A mobile robot has an 8 mm steel deck with a rail along each long side. This part closes the frame under the deck at the front and rear, stiffens that edge and holds the sheet covers. It fits between the side rails, whose inner faces are 673 mm apart and whose ends stop 15.5 mm short of the covers. Measured from the deck's underside at mid-width, two M5 cover screws enter horizontally from outside, 13 mm down and 100 mm to each side. They pass up to 3.5 mm of sheet and reach 6.5 to 8.5 mm further. Nobody can reach behind them once the frame is built. Stay within 50 mm below the deck and 45 mm inward from the covers. The covers weigh under 15 kg and share six screws. We need 200 a year.

The part must stiffen a plate edge and hold two screws that can't have loose nuts behind them. A square steel tube does both, and it welds to the deck and, over the inner 14.5 mm of each end, to the side rails. I take 30 x 30 mm in S235, sawn to 673 mm, well inside the room given.

The wall is 5 mm. That gives an M5 thread six turns directly in the tube, so no rivet nuts or welded nuts are needed. Tube of 30 mm is mostly stocked with walls up to 3 or 4 mm, so a source for the 5 mm wall must be found before ordering. The weight of the covers is only some tens of newtons on each screw.

The two threads go through the outer wall only, 200 mm apart. With the tube against the deck, 13 mm down puts them 2 mm above its mid-height, on the flat of the wall and clear of the rounded corners.

CAD program (build123d, mm):

```python
"""End rim. The tube runs along z from one end at z = 0, with mid-width at z = 336.5; +x points out to the covers, +y is up, and the deck's underside is y = 15."""

from build123d import *

HALF = 370
DECK_Z = 330
SKIN = 1.5
SKIRT_T = 2
BAND_SCREW_Z = 309
BAND_SCREW_Y = 100
DECK_T = 8
RIM = 30
TUBE_WALL = 3
M5_WALL = 5
UNDER_Z, RIM_Y = DECK_Z - DECK_T, HALF - SKIN - SKIRT_T
CUT = Mode.SUBTRACT
ACROSS = Plane.YZ
FLAT = Plane.XY


def boss(d, low, high, points=((0, 0),), plane=FLAT, mode=Mode.ADD):
    with Locations(*[plane.location * Pos(u, v, (low + high) / 2) for u, v in points]):
        Cylinder(d / 2, abs(high - low), mode=mode)


def bore(d, low, high, points=((0, 0),), plane=FLAT):
    boss(d, low, high, points, plane, CUT)


def outline(points, radius=0):
    with BuildSketch() as sketch:
        Polygon(*points, align=None)
        if radius:
            fillet(sketch.vertices(), radius)
    return sketch.sketch


def panel(u0, u1, v0, v1, radius=0):
    return outline([(u0, v0), (u1, v0), (u1, v1), (u0, v1)], radius)


def pad(sketch, low, high, plane=FLAT, mode=Mode.ADD):
    extrude(plane.offset(min(low, high)) * sketch, abs(high - low), dir=plane.z_dir, mode=mode)


def box_tube(side, length, wall=TUBE_WALL):
    with BuildPart() as part:
        pad(panel(-side / 2, side / 2, -side / 2, side / 2, wall + 1), 0, length)
        pad(panel(wall - side / 2, side / 2 - wall, wall - side / 2, side / 2 - wall, 1), 0, length, mode=CUT)
    return part.part


with BuildPart() as part:
    add(box_tube(RIM, 2 * (RIM_Y - RIM), M5_WALL))
    bore(5, 0, RIM / 2, [(BAND_SCREW_Z - UNDER_Z + RIM / 2, RIM_Y - RIM + y) for y in (-BAND_SCREW_Y, BAND_SCREW_Y)], ACROSS)

result = part.part
```
